In the gear case that rolls a robot's forearm, a wheel on the intermediate shaft takes the drive from the motor's pinion: 164 Nm steady and 325 Nm in peaks at up to 245 rpm, in oil. The pinion has 13 teeth of module 1.5, 20° and +0.3 profile shift, 89.25 mm away; measured along the shaft from its bearing's inner face, its teeth run from 3 to 26 mm, a fixed flange fills the first 3 mm, the shaft's shoulder (38 mm across) stands at 28 mm, and a large wheel turns past from 30 mm on. The shaft's seat is 25.04 mm with an 8 × 7 × 22 key, and 1,200 wheels are needed a year.

Centre distance and module fix the teeth: 2 × 89.25 / 1.5 − 13 = 106, with −0.3 shift to match the pinion. The wheel is 161.1 mm over its tips.

The rim is 20 mm wide, from 5 to 25 mm. That leaves 2 mm to the fixed flange and 5 mm to the large wheel, and the pinion overlaps it at both ends. A 40 mm hub runs on to the shoulder at 28 mm and keeps that gap.

At the peak the teeth carry 325 / 0.0795 = 4.1 kN, roughly 300 MPa at the root, so the wheel is 16MnCr5, turned, hobbed and case hardened.

The bore is ground to 25.00 mm and shrunk on. The 0.04 mm of interference gives about 160 MPa under the 20 mm rim and 100 MPa under the last 3 mm of hub. With a friction of 0.15, and a tenth of the bore lost to the keyway, that holds some 460 Nm, 1.4 times the peak. The keyway therefore only sets the wheel's angle on the shaft.

The part in CadQuery (millimetres):

```python
"""Lay wheel 4."""

import math
import cadquery as cq

module, teeth, shift, angle, thinning = 1.5, 106, -0.3, math.radians(20), 0.04
d, length = 25, 28
width, depth = 8, 3.3  # DIN 6885 key: width and hub depth
start = 5
face = 20
edge = 0.5

pitch_r = module * teeth / 2
tip_d = module * (teeth + 2 + 2 * shift)
base, root, tip = pitch_r * math.cos(angle), tip_d / 2 - 2.25 * module, tip_d / 2 + 0.1
thick = module * (math.pi / 2 + 2 * shift * math.tan(angle)) - thinning
step = 360 / teeth


def polar(radius, angle):
    return radius * math.cos(math.radians(angle)), radius * math.sin(math.radians(angle))


def half(r):
    roll = math.acos(base / r)
    return math.degrees(thick / 2 / pitch_r + math.tan(angle) - angle - math.tan(roll) + roll)


wheel = (
    cq.Workplane("XY", origin=(0, 0, start))
    .circle(tip_d / 2)
    .extrude(face)
    .edges(">Z")
    .chamfer(edge)
    .faces(">Z")
    .workplane(origin=(0, 0, start + face))
    .circle((d + 15) / 2)
    .extrude(length - start - face)
    .faces(">Z")
    .workplane(origin=(0, 0, length))
    .hole(d)
    .faces("<Z or >Z")
    .edges()
    .chamfer(edge)
)

# A DIN 6885 keyway on +x in a bore.
keyway = cq.Workplane("XY", origin=(0, 0, start)).box(
    d / 2 + depth, width, length - start, centered=(False, True, False)
)
wheel = wheel.cut(keyway)

# Cuts involute teeth into a blank; a tooth stands on +x.
radii = [root, (root + tip) / 2, tip]
up = [polar(r, half(r)) for r in radii]
down = [polar(r, step - half(r)) for r in radii]
gap = (
    cq.Workplane("XY", origin=(0, 0, start))
    .moveTo(*up[0])
    .threePointArc(up[1], up[2])
    .threePointArc(polar(tip + 1, step / 2), down[2])
    .threePointArc(down[1], down[0])
    .close()
    .extrude(face)
)
gaps = (
    cq.Workplane("XY")
    .polarArray(0, 0, 360, teeth)
    .eachpoint(lambda loc: gap.val().moved(loc), useLocalCoordinates=True)
)

result = wheel.cut(gaps, clean=False)
```
